- Side wall of a tray former; carries its mechanisms. 40 yearly.
- Datum (x,z): base front, floor. Base top z1277, roof z2705, rear x1410; front leans 30° rearward from (-45,1455).
- Lift shaft, 40 mm: (1220,2603), bearing bolts M12 at ±72. Belt idler: M10 at (1220±40,1343), 40 mm travel.
- Idler bearer: M8 at x1005,1105; 8 mm dowels at x892,1268; all z1289.5. Rear dowel takes 3.0 kN upward.
- Rod holders: M8, x1062±22, z1357,2645.
- Pick stand: M10, x135, z1310,1417,1524.
- Sloping bar: five M8, 316 apart upslope from (34,1484).
- 12 mm hexagon shafts: (4,1432), (705,2646); 6 mm counter pins 24 above.
- Stiffener: M8, x892, z1420,1800,2200,2600.
- Door hinges: M5, x827, z1410,1755,2100, each ±15. Door catch and switch: M4, ±14 upslope about (209,1689), (427,2066).
- Window pane: M6, x977,1259, z1545,1835,2125.
- Cable clips: M4, x880, z1620,2030,2440. Tool peg: M5, (1375,2598).
- Welded to the inside: foot that bolts to the base, x70 to 830; cleats for three cross beams; jamb for the rear door.
- Hands must reach the mechanisms between stand and stiffener.

So many neighbours hang on this wall that their relative positions matter most. One laser-cut plate holds them all, and its small holes are drilled and tapped afterwards. It is 304 stainless, 10 mm thick, which gives the M6 pane screws 1.4 diameters of thread without nuts. At the rear dowel, 3.0 kN over an 8 mm dowel in 10 mm plate is only about 40 MPa.

The doorway follows the leaning front and leaves a band 118 mm wide for the sloping bar. It ends at x 795 and the window starts at x 1,000, so a 205 mm post remains for the stiffener. The corners of both openings have a 25 mm radius.

The idler's two holes are slots with 40 mm of travel, so its belt can be tensioned. The two dowel holes are reamed together with the bearer, because the belt's pull must not depend on friction. Other screws get clearance holes or threads. Cut edges are brushed to a 0.25 mm break.

The part in CadQuery (millimetres):

```python
"""Side plate, drawn lying flat: the brief's z runs along y here, and the thickness along z."""

import math
import cadquery as cq

CLEAR = {4: 4.5, 5: 5.5, 6: 6.6, 8: 9, 10: 11, 12: 13.5, 16: 17.5}
LEAD_IN = 0.5
EDGE_BREAK = 0.25  # brushed onto the cut edges that a hand meets, on pieces that aren't tumbled
DOWEL = 8
PLATE = 10
DECK = 1277
REAR = 1410
TOP = 2705
SLOPE, NOSE_X, NOSE_Z = 30, -45, 1455
N = cq.Vector(math.cos(math.radians(SLOPE)), -math.sin(math.radians(SLOPE)))
U = cq.Vector(math.sin(math.radians(SLOPE)), math.cos(math.radians(SLOPE)))
SLOPE_LENGTH = (TOP - NOSE_Z) / U.y
DOORWAY_N = 118
DOORWAY_X = (172, 795)
DOORWAY_Z = (1362, 2172)
WINDOW_X = (1000, 1238)
WINDOW_Z = (1530, 2175)
PANE_SCREWS = [(x, z) for x in (977, 1259) for z in (1545, 1835, 2125)]
RIB_X = 892
RIB_SCREWS = (1420, 1800, 2200, 2600)
HINGE_X = 808
HINGE_Z = (1410, 1755, 2100)
FRAME_LEAF_SCREWS = [(19, z) for z in (-15, 15)]
LATCH_U = (330, 765)
SWITCH_N = 103
SWITCH_SCREWS = (-14, 14)
BAR_N = (34, 74)
BAR_MID = sum(BAR_N) / 2
BAR_SCREWS = [65 + 316 * k for k in range(5)]
CLIP_REACH = 18
RISER_X = 862
RISER_CLIP_Z = (1620, 2030, 2440)
MAGAZINE_JACK_U = 5
GATE_JACK_U = 1406
COUNTER_PIN = 24
STAND_X = 135
STAND_SCREWS = (1310, 1417, 1524)
ROD_X = 1062
HOLDER_Z = (1357, 2645)
HOLDER_SCREWS = (-22, 22)
LIFT_X = 1220
LIFT_Z = (1343, 2603)
FLANGE_BOLTS = (-72, 72)
IDLER_BOLTS = (-40, 40)
BEARER = (50, 25)
BEARER_SCREWS = (1005, 1105)
BEARER_DOWELS = (RIB_X, 1268)
RATCHET_AT = (1375, 2598)


def on_slope(n, u):
    """A point of the leaning front, as (x, z)."""
    return NOSE_X + N.x * n + U.x * u, NOSE_Z + N.y * n + U.y * u


def slope_at_z(n, z):
    return on_slope(n, (z - NOSE_Z - n * N.y) / U.y)


def slope_at_x(n, x):
    return on_slope(n, (x - NOSE_X - n * N.x) / U.x)


def doorway():
    """The side opening, as a block to cut away."""
    (front, rear), (bottom, top) = DOORWAY_X, DOORWAY_Z
    return (
        cq.Workplane("XY")
        .polyline([(front, bottom), (rear, bottom), (rear, top), slope_at_z(DOORWAY_N, top), slope_at_x(DOORWAY_N, front)])
        .close()
        .extrude(PLATE)
        .edges("|Z")
        .fillet(25)
    )


window = (
    cq.Workplane("XY")
    .center(sum(WINDOW_X) / 2, sum(WINDOW_Z) / 2)
    .rect(WINDOW_X[1] - WINDOW_X[0], WINDOW_Z[1] - WINDOW_Z[0])
    .extrude(PLATE)
    .edges("|Z")
    .fillet(25)
)

# the idler slides down to tension its belt
idler_slots = (
    cq.Workplane("XY")
    .pushPoints([(LIFT_X + x, LIFT_Z[0]) for x in IDLER_BOLTS])
    .slot2D(40 + CLEAR[10], CLEAR[10], 90)
    .extrude(PLATE)
)

lift_bore = cq.Workplane("XY").center(LIFT_X, LIFT_Z[1]).circle(26).extrude(PLATE)

plate = (
    cq.Workplane("XY")
    .polyline([(NOSE_X, DECK), (REAR, DECK), (REAR, TOP), on_slope(0, SLOPE_LENGTH), (NOSE_X, NOSE_Z)])
    .close()
    .extrude(PLATE)
    .edges()
    .chamfer(EDGE_BREAK)
)

# the openings' rims, inside the outline
plate = (
    plate.cut(doorway())
    .cut(window)
    .cut(idler_slots)
    .cut(lift_bore)
    .edges("not |Z")
    .edges(cq.selectors.BoxSelector((0, DECK + 5, -1), (REAR - 5, TOP - 5, PLATE + 1), boundingbox=True))
    .chamfer(EDGE_BREAK)
)

jacks = [on_slope(BAR_MID, u) for u in (MAGAZINE_JACK_U, GATE_JACK_U)]

plate = (
    plate.faces(">Z")
    .workplane(origin=(0, 0, PLATE))
    .pushPoints([(LIFT_X + x, LIFT_Z[1]) for x in FLANGE_BOLTS])
    .hole(CLEAR[12])
    .pushPoints([(STAND_X, z) for z in STAND_SCREWS])
    .hole(CLEAR[10])
    .pushPoints([on_slope(BAR_MID, u) for u in BAR_SCREWS] + [(RIB_X, z) for z in RIB_SCREWS])
    .hole(CLEAR[8])
    .pushPoints([(ROD_X + x, z) for x in HOLDER_SCREWS for z in HOLDER_Z] + [(x, DECK + BEARER[1] / 2) for x in BEARER_SCREWS])
    .hole(CLEAR[8])
    .pushPoints(jacks)
    .hole(CLEAR[16])
    .pushPoints([(x, z + COUNTER_PIN) for x, z in jacks])
    .hole(6.2)
    .pushPoints(PANE_SCREWS)
    .hole(6)
    .pushPoints([(HINGE_X + x, height + z) for x, z in FRAME_LEAF_SCREWS for height in HINGE_Z] + [RATCHET_AT])
    .hole(5)
    .pushPoints([on_slope(SWITCH_N, at + u) for at in LATCH_U for u in SWITCH_SCREWS] + [(RISER_X + CLIP_REACH, z) for z in RISER_CLIP_Z])
    .hole(4)
    .pushPoints([(x, DECK + BEARER[1] / 2) for x in BEARER_DOWELS])
    .hole(DOWEL)
)

# H7 dowel holes, with a lead-in at both faces
result = (
    plate.edges("%CIRCLE")
    .filter(lambda e: abs(e.radius() - DOWEL / 2) < 1e-4)
    .chamfer(LEAD_IN)
)
```
